The painted ABS outer wall of a robot's cargo box is lowered over the inner frame as a shell, and a strip along the foot of each long side must lead it into place and hold it there. Taking depths from the wall's outside and heights from its foot: the wall is 3 mm thick and straight for 446 mm; below it lies a groove between a plastic edge, 3 mm in and up to 1 mm below the foot, and a metal rim 9.5 mm in, which rises to 19 mm and is 427 mm long; the groove's bottom is 26 mm down. A hand may push or pull the wall with 40 N, the shell must come off for service, and 400 strips are needed a year.

The strip is ABS, so solvent cement bonds it to the wall. A constant section, sawn from sheet, is enough.

It is 4 mm thick, 40 mm high and 400 mm long, inside both the wall's straight part and the rim. The upper 20 mm are flat against the wall and carry the bond. Below that the outer face slopes inward to a 1 mm tip, 13 mm under the wall's foot. The tip enters the groove 3 mm clear of the plastic edge and 2.4 mm clear of the rim, which it meets first, so the shell must be aimed to within about 2 mm sideways; from there the slope leads it in.

When seated, it has 1.3 mm of play outward and 2.4 mm inward, enough for a wall that was bent by hand. Pushed in, it rests flat on the rim. Pulled out, it catches the plastic edge 8 mm below the bond; 40 N on a 40 mm length gives about 3 MPa.

The part in build123d (millimetres):

```python
"""Side tongue."""

from build123d import *

WALL = 3  # all shells
BOND = 0.1
TONGUE_T, TONGUE_TIP, TONGUE_Z = 4, 1, (364, 384, 404)  # tip, top of the bevel, top: 3 mm of lead-in, 1.3 of play to the plastic edge and 2.4 to the rim
SIDE_CLEAT = 400


def polygon(points, radius=0):
    face = Face(Wire.make_polygon(points))
    face = face.fillet_2d(radius, face.vertices()) if radius else face
    return face if face.normal_at().Z > 0 else -face


def tongue_corners():
    """Inward from the wall's outside, and height above the ground, where the wall's foot is at 377; its bevel leads it in past the plastic edge."""
    (tip, knee, top), outer = TONGUE_Z, WALL + BOND
    inner = outer + TONGUE_T
    return [(inner - TONGUE_TIP, tip), (inner, tip), (inner, top), (outer, top), (outer, knee)]


corners = tongue_corners()
length = SIDE_CLEAT

with BuildPart() as strip:
    with BuildSketch(Plane.YZ):
        add(polygon(corners))
    extrude(amount=length / 2, both=True)

result = strip.part
```
